We need the crossbar at the top of a toy robot's chest, which also serves as a general beam in a construction kit, so a pin must fit into any of its faces, ends included. From its middle, two pins tie it to the frame behind at 30 mm to each side, a longer pin passes through the middle to a beam in front, and a collar panel presses in from above at 10 and 20 mm to each side; the kit uses 6 mm holes at a 10 mm pitch in 10 mm layers, with 7.4 mm counterbores that leave 8 mm between them, and its pins have 5.86 mm shanks and spring barbs of 6.66 mm. A pin lets go at 60 N at most, so that is the pull at the middle; use is indoors, at 10,000 a year.

Pins at 30 mm to each side and a 10 mm pitch make this a seven-hole beam. It measures 69.9 × 9.9 × 9.9 mm, a little under the grid so that neighbours fit side by side. It is moulded in ABS, with the holes on its sides and ends formed by slides.

Seven holes run through each way and cross at every station. A 60 N pull at the middle, between supports 60 mm apart, bends the beam with 900 N mm. At a station only four corners of about 2.4 mm² remain, 4 mm from the axis. Their section modulus is 32 mm³, so the stress is 28 MPa, which ABS carries.

The end holes are 9.6 mm deep. A window behind the last cross hole gives the barbs of an end pin room to spring open. Pockets from two faces thin the solid between the other holes to a 1.8 mm web, which avoids sink marks.

The model, in FreeCAD:

```python
"""Square beam 7."""

import math
import FreeCAD as App
import Part
from FreeCAD import Vector

SIDES = (1, -1)
DRAFT = 0.6
SLOPE = math.tan(math.radians(DRAFT))
P = 10
HALF = 4.95  # half a beam
HOLE, MOUTH, LAND = 6, 7.4, 4  # pin hole, its counterbore, half the length between the counterbores
CROSS_HOLE = 5.96
END_HOLE = 5.92


def outline(corners, z, inset=0, radius=0):
    """A closed wire at height z, moved inwards by inset; a radius rounds its right-angled corners."""
    points = [Vector(x, y, z) for x, y in corners]
    joints, arcs = [], []
    for a, b, c in zip(points[-1:] + points[:-1], points, points[1:] + points[:1]):
        u, v = (b - a).normalize(), (c - b).normalize()
        inward = (v - u) * (1 / abs(u.cross(v).z))
        if radius:
            r = radius - inset
            centre = b + inward * radius
            start, stop = centre - v * r, centre + u * r
            middle = centre - (v - u).normalize() * r
            arcs.append(Part.Arc(start, middle, stop).toShape())
            joints.append((start, stop))
        else:
            joints.append((b + inward * inset, b + inward * inset))
    edges = []
    for k, (start, stop) in enumerate(joints):
        if radius:
            edges.append(arcs[k])
        edges.append(Part.LineSegment(stop, joints[(k + 1) % len(joints)][0]).toShape())
    return Part.Wire(edges)


def rect(x0, x1, y0, y1):
    return [(x0, y0), (x1, y0), (x1, y1), (x0, y1)]


def prism(corners, z0, z1, radius=0):
    """A solid from z0, where the outline has its size, to z1; it narrows on the way by the draft."""
    inset = SLOPE * abs(z1 - z0)
    return Part.makeLoft([outline(corners, z0, 0, radius), outline(corners, z1, inset, radius)], True, True)


def turned(profile, places):
    """Revolves a profile of (diameter, z) about the z axis of each placement."""
    rim = [Vector(d / 2, 0, z) for d, z in profile]
    first, last = Vector(0, 0, rim[0].z), Vector(0, 0, rim[-1].z)
    face = Part.Face(Part.makePolygon([first] + rim + [last, first]))
    solid = face.revolve(Vector(0, 0, 0), Vector(0, 0, 1), 360)
    return [solid.transformed(place.toMatrix()) for place in places]


def pin_holes(places, d=HOLE, out=HALF + 0.1):
    """The kit's hole about each placement's origin: a waist, and a counterbore at each end for a collar or barb."""
    half = [(d + 2 * SLOPE * LAND, LAND), (MOUTH, LAND), (MOUTH + 2 * SLOPE * (out - LAND), out)]
    return turned([(w, -z) for w, z in half[::-1]] + [(d, 0)] + half, places)


def stud_holes(places, depth, d=HOLE):
    """The outer end of that hole, under a face at each placement."""
    mouth = d + 2 * SLOPE * LAND
    return turned([(mouth - 2 * SLOPE * (depth - 1), -depth), (mouth, LAND - HALF), (MOUTH, LAND - HALF), (MOUTH, 0.6)], places)


def lying(origin, way):
    """A placement whose z lies level along way and whose x points up."""
    up = Vector(0, 0, 1)
    return App.Placement(origin, App.Rotation(up, way.cross(up), way, "ZXY"))


def cells(count):
    return [(k - (count - 1) / 2) * P for k in range(count)]


def hourglass(wide):
    """The two pockets between neighbouring holes."""
    return [[(-0.5, 1.2 * s), (0.5, 1.2 * s), (wide, 3.7 * s), (-wide, 3.7 * s)] for s in SIDES]


count = 7

end = (count - 1) * P / 2
beam = Part.makeBox(2 * (end + HALF), 2 * HALF, 2 * HALF, Vector(-end - HALF, -HALF, -HALF))
beam = beam.makeChamfer(0.4, [e for e in beam.Edges if e.BoundBox.ZLength > HALF])

beam = beam.cut(pin_holes([App.Placement(Vector(x, 0, 0), App.Rotation()) for x in cells(count)]))
beam = beam.cut(pin_holes([lying(Vector(x, 0, 0), Vector(0, 1, 0)) for x in cells(count)], CROSS_HOLE))
end_places = [lying(Vector(s * (end + HALF), 0, 0), Vector(s, 0, 0)) for s in SIDES]
beam = beam.cut(stud_holes(end_places, P - 0.4, END_HOLE))

webs = [s * (end - P / 2) for s in SIDES]
for s in SIDES:
    slot = prism(rect(-1.05, 1.05, -3.5, 3.5), s * HALF, 0, 0.4)
    beam = beam.cut([slot.translated(Vector(x, 0, 0)) for x in webs])
    low = min(s * LAND, s * P)
    beam = beam.cut([Part.makeBox(5, 5.6, P - LAND, Vector(x - 2.5, -2.8, low)) for x in webs])
    pockets = [prism(shape, s * (HALF + 0.1), s * 0.9) for shape in hourglass(1.05)]
    beam = beam.cut([pocket.translated(Vector(x, 0, 0)) for x in cells(count - 3) for pocket in pockets])

result = beam.removeSplitter()
Part.show(result)
```
